- **Function:** bolting face on top of a rear axle tube, one at each side of a vehicle.
- **Datum:** centre of the plate's top face, 55 mm above the axle's centreline.
- **Above:** a frame pad, 170 × 72 mm, with four M10 threads on 130 mm along the vehicle by 36 mm across.
- **Below:** two upright S355 cheeks of the axle tube, 8 mm thick and 104 mm long, centred 22 mm to either side. They are joined to the plate for good.
- **Bolts:** put in from below with an ordinary spanner.
- **Loads:** 6.5 kN downward; 900 N·m about the axle's direction under full braking.
- **Environment:** mud and water.
- **Yearly need:** 400.

Weight simply presses the plate against the pad. Braking torque is what bends it: 900 N·m over the 130 mm bolt spacing pulls 6.9 kN at one pair of bolts. These sit 13 mm beyond the ends of the cheeks, so the plate sees 90 N·m there.

At 72 mm wide and 8 mm thick the modulus is 768 mm³ and the stress 117 MPa, a third of yield for S355. The same grade and thickness as the cheeks suits the welds between them.

The outline follows the pad, 170 × 72 mm with 8 mm corners, so the whole face bears. Four 11 mm clearance holes let the axle find its place on the threads. Outline and holes are laser cut together.

The part in CadQuery (millimetres):

```python
"""Saddle plate. x runs along the vehicle, z up; the origin is the centre of the underside, 8 mm below the brief's datum."""

import cadquery as cq

CLEAR = {3: 3.4, 4: 4.5, 5: 5.5, 6: 6.6, 8: 9, 10: 11, 12: 13.5}  # ISO 273, medium
PAD_BOLTS = (130, 36)
SADDLE_T = 8


plate = (
    cq.Workplane("XY")
    .rect(PAD_BOLTS[0] + 40, PAD_BOLTS[1] + 36)
    .extrude(SADDLE_T)
    .edges("|Z")
    .fillet(8)
    .faces(">Z")
    .workplane(origin=(0, 0, SADDLE_T))
    .rarray(*PAD_BOLTS, 2, 2)
    .hole(CLEAR[10])
)

result = plate
```
